The middle brush of a pool robot has renewable wipers, six on each of its two cores. A core is 122 long and 28 across, with T-slots open at both ends: 5.5 wide from 8.75 to 12.25 radius, then a neck of 2.5. Flat end pieces shut the slots. The brush's axis runs 30 above the floor, under a tunnel roof of 33 radius, at about 100 rpm in either direction. The wipers have to touch uneven tile, sweep sand and leaves toward the suction slots and let water through. Chlorinated water; 360,000 a year.

To touch the floor at 30 and clear the roof at 33, the tip lies at 31.5 radius, so the floor bends it back by 1.5. That calls for a soft material, and TPE can be injection moulded flat, gated in the middle of the foot.

The foot is 5 wide and 3 high, with 0.25 of play on each face of the slot. Both its ends are pointed over 4 mm, so a limp strip still finds its way in from either end. The end pieces keep it there.

Slits divide the blade into four heads, so each follows its own bit of tile. Every head stands on two stalks, 2 thick and about 10 wide. The windows between them pass water and make the head bend easily.

The edge thins to 1 mm and does the scrubbing. Two ridges along each face stiffen the head between its stalks. The outer one ends at 29.3 radius and, with the head bent back, stays about 0.8 off flat tile; it rubs only where a tile stands some 2 proud. The section is symmetrical, so it works alike in both directions.

CAD program (CadQuery, mm):

```python
"""Brush strip. Four bladed heads, each on two stalks from a foot that slides into the core.

x is the radius from the brush's axis; z runs along that axis from the robot's middle, and core and strip start at 8.
"""

import cadquery as cq

BRUSH_D = 63
BRUSH_Y = (8, 130)

CORE_R = 14
SLOT_FLOOR = 9
STRIP_LEAD = 4
STRIP_FOOT = [(SLOT_FLOOR, -2.5), (SLOT_FLOOR + 3, -2.5), (SLOT_FLOOR + 3, -1), (CORE_R, -1)]
BRUSH_L = BRUSH_Y[1] - BRUSH_Y[0]

tip, heads = BRUSH_D / 2, 4
half = [*STRIP_FOOT[:-1], (tip - 7, -1), (tip - 6.6, -3), (tip - 5.6, -3), (tip - 5, -1.2), (tip - 3.6, -1.2), (tip - 3.2, -2.6), (tip - 2.2, -2.6), (tip - 1.8, -0.9), (tip, -0.5)]
step = BRUSH_L / heads

strip = (
    cq.Workplane("XY", origin=(0, 0, BRUSH_Y[0]))
    .polyline([*half, *[(r, -w) for r, w in half[::-1]]])
    .close()
    .extrude(BRUSH_L)
)

for z, inward in zip(BRUSH_Y, (1, -1)):  # the foot is pointed at both ends
    for way in (1, -1):
        wedge = (
            cq.Workplane("YZ")
            .polyline([(way * 1.2, z), (way * 2.5, z), (way * 2.5, z + inward * STRIP_LEAD)])
            .close()
            .extrude(CORE_R)
        )
        strip = strip.cut(wedge)
    ramp = (
        cq.Workplane("XZ")
        .polyline([(SLOT_FLOOR, z), (SLOT_FLOOR + 1.2, z), (SLOT_FLOOR, z + inward * STRIP_LEAD)])
        .close()
        .extrude(3, both=True)
    )
    strip = strip.cut(ramp)

stalk_gaps = (
    cq.Workplane("XY")
    .pushPoints([(CORE_R + 1, 0, BRUSH_Y[0] + step * k / 2) for k in range(2 * heads + 1)])
    .box(tip - CORE_R - 8.5, 8, 5, centered=(False, True, True))
)
head_gaps = (
    cq.Workplane("XY")
    .pushPoints([(tip - 4, 0, BRUSH_Y[0] + step * k) for k in range(1, heads)])
    .box(10, 8, 1.5)
)

result = strip.cut(stalk_gaps).cut(head_gaps)
```
